- Keeps sun, rain and knocks off a camera at the wrist of a robot arm.
- Datum: rear lower edge of the camera's body. The body is 118 mm long, 84 mm wide and 70 mm high, with its four long edges rounded by 6 mm.
- In front, a lens ring of 52 mm stands out 10 mm, with its axis 36 mm above the datum. The glass is at x = 125.
- The lens needs a free view of 35 degrees to every side, from the middle of the glass.
- The top of the body has two M4 threads, 8 mm deep, on the centre line at x = 21 and 91.
- A cable plug behind the body turns off sideways; its front side is at x = -12.
- The camera must come out of its bracket, which grips it from below.
- 20 a year.

The hood covers the top and both sides and stays open below, where the bracket is. That makes a U of 2 mm 5052-H32, laser-cut and folded with 3 mm inside radii. The sides are 86 mm apart inside, which leaves 1 mm of air beside the body.

It runs from 4 mm behind the body, clear of the plug, to x = 148. The roof therefore reaches 20 mm past the lens ring and shades the glass. Seen from the middle of the glass, its front edge is 34 mm up and 23 mm ahead, or 56 degrees, well outside the view that the camera needs.

The front edges of the sides lean back towards the bottom by 14 mm. Shade is needed above, and less metal stands out below.

The sides end 6 mm under the body, so rain drips off below it. Two M4 screws through the roof hold the hood, and with 2 mm of sheet an 8 mm screw does not bottom in the threads.

The part in CadQuery (millimetres):

```python
"""Camera hood. The origin is 4 mm behind the brief's datum and 6 mm below it, in the middle of the width."""

import cadquery as cq

CLEAR = {3: 3.4, 4: 4.5, 5: 5.5, 6: 6.6, 8: 9, 10: 11}  # ISO 273 medium

HOOD_HOLES = [(25, 0), (95, 0)]

t, r = 2, 3  # sheet thickness, inside radius at each bend

inside = (
    cq.Workplane("XY")
    .box(152, 90 - 2 * t, 78 - t, centered=(False, True, False))
    .edges("|X and >Z")
    .fillet(r)
)

side = (
    cq.Workplane("XZ")
    .polyline([(0, 0), (138, 0), (152, 70), (152, 80), (0, 80)])
    .close()
    .extrude(50, both=True)
)

result = (
    cq.Workplane("XY")
    .box(152, 90, 78, centered=(False, True, False))
    .edges("|X and >Z")
    .fillet(r + t)
    .cut(inside)
    .intersect(side)
    .faces(">Z")
    .workplane(origin=(0, 0, 78))
    .pushPoints(HOOD_HOLES)
    .hole(CLEAR[4])
)
```
